The middle section of a 95 mm round gearbox barrel has to hold the first stage's fixed gearing. Zero is the joint with the front housing; measure rearward.

- Three planets of 36 teeth, module 0.7, 20°, on a 21 mm radius around a sun of 24: 17.6 to 26.6.
- Front joint: a bearing cup, 80 mm across, stands 2 mm out of it, with an 80 × 1 O-ring round it. A 65 mm nut reaches to 11.5, and carrier arms sweep a 28.5 mm radius from 12 to 17.
- Rear joint at 25: the next housing has a 76 mm centring bore, 3.3 deep, with an O-ring at its mouth.
- Four M4 screws pass through on an 88 mm circle, at 0°, 90°, 180° and 270°. Two 4 mm dowels on that circle, at 30° and 210°, stand 6 mm out of the front housing. One more, at 120°, enters 7.5 mm deep from the rear.

The gearing's reaction is 17.6 Nm. Oil is filled here through an M8 plug. 400 a year.

The 96 ring teeth are cut straight into the wall, so there is no separate ring to fasten or centre. The barrel is turned from heat-treated 42CrMo4 tube and broached. Contact pressure at the planets is only about 330 MPa, so the teeth need no quenching afterwards, which would distort them.

Ahead of the teeth the bore steps up to 72 mm round the carrier and 80.2 mm round the bearing cup. Both are wider than the 69 mm tooth root, so the broach passes straight through. A shallow step, 82.4 mm across, takes the front O-ring.

The rear spigot is 75.97 mm across and 3 mm long, ground true to the teeth, so the next housing is centred on the gearing.

The front dowel holes are 4.03 mm, a slip fit, so that any two housings go together. The fill hole enters where the wall is 11.5 mm thick, enough for the plug's thread.

The model, in FreeCAD:

```python
"""Ring housing. The input stage's ring gear. Two dowels centre it on the front housing.

Stations count rearward from the gearbox's output face: the front joint, the brief's zero, is station 64 and lies at z = 0 in the solid.
"""

import FreeCAD as App
import Part
from FreeCAD import Vector
from math import acos, cos, degrees, dist, pi, radians, sin, tan

LEAD = 0.5                      # lead-in chamfer
EDGE = 0.3                      # broken edge
GROUND_SLIP = 0.03
DRILL_POINT = 140
RING_AT = 64
INPUT_AT = 89
MODULE, PRESSURE_ANGLE = 0.7, 20
RING_TEETH = 96
THINNING = 0.012
RING_BORE = 66
INPUT_GEARS_AT = 81.6
WASHER_T = 1
END_PLAY = 0.1
RECESS = 0.5
CHEEK = WASHER_T - RECESS + END_PLAY                    # from a planet's face to the carrier
BARREL_D = 95
BARREL_PCD, BARREL_SCREWS = 88, 4
BARREL_CLEAR = 4.3
DOWEL_D, REAR_DOWEL_ANGLE, REAR_DOWEL_DEPTH = 4, 120, 7.5  # depth
FRONT_DOWELS, FRONT_DOWEL_ANGLE, FRONT_DOWEL_DEPTH = 2, 30, 6
FRONT_DOWEL_SLIP = DOWEL_D + 0.03                       # their holes in the ring housing, a slip fit
FIRST_END = INPUT_GEARS_AT - CHEEK
RING_SPIGOT_D, RING_END = 76, 92
RING_ROOM_D, CUP_ROOM_D, CUP_ROOM_END = 72, 80.2, 70
SEAM_ROOM_D = 82.4
SEAM_DEPTH = 0.8
FILL_AT = 75.5
FILL_ANGLE = 315
FILL_M = 8
RING_HOUSING = (
    [(BARREL_D, RING_AT, LEAD), (BARREL_D, INPUT_AT, EDGE), (RING_SPIGOT_D - GROUND_SLIP, INPUT_AT), (RING_SPIGOT_D - GROUND_SLIP, RING_END, LEAD)],
    [(SEAM_ROOM_D, RING_AT), (SEAM_ROOM_D, RING_AT + SEAM_DEPTH), (CUP_ROOM_D, RING_AT + SEAM_DEPTH), (CUP_ROOM_D, CUP_ROOM_END), (RING_ROOM_D, CUP_ROOM_END),
     (RING_ROOM_D, FIRST_END), (RING_BORE, FIRST_END, EDGE), (RING_BORE, RING_END, EDGE)])

ORIGIN, X_AXIS, Z_AXIS = Vector(0, 0, 0), Vector(1, 0, 0), Vector(0, 0, 1)


def polar(radius, angle, z=0):
    return Vector(radius * cos(radians(angle)), radius * sin(radians(angle)), z)


def circle_of(pcd, count, start=0):
    return [polar(pcd / 2, start + 360 * k / count) for k in range(count)]


def chamfered(steps):
    """The (radius, station) points of a closed turned outline, with its chamfers cut."""
    plain, points = [(step[0] / 2, step[1]) for step in steps], []
    for k, (step, here) in enumerate(zip(steps, plain)):
        if len(step) == 2:
            points.append(here)
            continue
        for other in (plain[k - 1], plain[(k + 1) % len(plain)]):
            share = step[2] / dist(here, other)
            points.append((here[0] + (other[0] - here[0]) * share, here[1] + (other[1] - here[1]) * share))
    return points


def half_section(outside, inside, origin=0):
    """The face that is revolved for a turned piece, with the station 'origin' at z = 0."""
    points = [Vector(r, 0, z - origin) for r, z in chamfered(outside + inside[::-1])]
    return Part.Face(Part.makePolygon(points + points[:1]))


def drilled(d, depth):
    """A blind hole into -Z, with the drill's point."""
    section = half_section([(d, -depth), (d, 0)], [(0, -depth - d / 2 / tan(radians(DRILL_POINT / 2))), (0, 0)])
    return section.revolve(ORIGIN, Z_AXIS, 360)


def half_tooth(teeth, radius, thinning):
    """Half the angle of an outer involute tooth at a radius."""
    pitch_r, alpha = MODULE * teeth / 2, radians(PRESSURE_ANGLE)
    roll = acos(min(pitch_r * cos(alpha) / radius, 1))
    return degrees((pi * MODULE / 2 - thinning) / 2 / pitch_r + tan(alpha) - alpha - tan(roll) + roll)


def tooth_gaps(teeth, inner_d, outer_d, thinning=THINNING):
    """All the gaps of an internal gear between two diameters; one lies on +X."""
    def flank(radius, side):
        return polar(radius, side * half_tooth(teeth, radius, -thinning))

    low, high = inner_d / 2, outer_d / 2
    middle = low + 0.4 * (high - low)
    arcs = [
        Part.Arc(flank(low, 1), flank(middle, 1), flank(high, 1)),
        Part.Arc(flank(high, 1), Vector(high, 0, 0), flank(high, -1)),
        Part.Arc(flank(high, -1), flank(middle, -1), flank(low, -1)),
        Part.Arc(flank(low, -1), Vector(low, 0, 0), flank(low, 1)),
    ]
    gap = Part.Face(Part.Wire([arc.toShape() for arc in arcs]))
    return [gap.rotated(ORIGIN, Z_AXIS, 360 * k / teeth) for k in range(teeth)]


RING_GAPS = (RING_TEETH, RING_BORE - 0.2, MODULE * (RING_TEETH + 2.5))
BARREL_HOLES = circle_of(BARREL_PCD, BARREL_SCREWS)
FRONT_DOWEL_HOLES = circle_of(BARREL_PCD, FRONT_DOWELS, FRONT_DOWEL_ANGLE)
REAR_DOWEL_HOLE = polar(BARREL_PCD / 2, REAR_DOWEL_ANGLE, INPUT_AT - RING_AT)

housing = half_section(*RING_HOUSING, RING_AT).revolve(ORIGIN, Z_AXIS, 360)

cuts = [gap.extrude(Vector(0, 0, RING_END - RING_AT)) for gap in tooth_gaps(*RING_GAPS)]

for place in BARREL_HOLES:
    cuts.append(Part.makeCylinder(BARREL_CLEAR / 2, INPUT_AT - RING_AT + 2, place - Z_AXIS))

front_dowel = drilled(FRONT_DOWEL_SLIP, FRONT_DOWEL_DEPTH + 0.5).rotated(ORIGIN, X_AXIS, 180)
for place in FRONT_DOWEL_HOLES:
    cuts.append(front_dowel.translated(place))

cuts.append(drilled(DOWEL_D, REAR_DOWEL_DEPTH + 0.5).translated(REAR_DOWEL_HOLE))

fill_length = BARREL_D - RING_ROOM_D + 2
cuts.append(Part.makeCylinder(FILL_M / 2, fill_length,
                              polar(BARREL_D / 2 - fill_length / 2, FILL_ANGLE, FILL_AT - RING_AT),
                              polar(1, FILL_ANGLE)))

result = housing.cut(cuts)
Part.show(result)
```
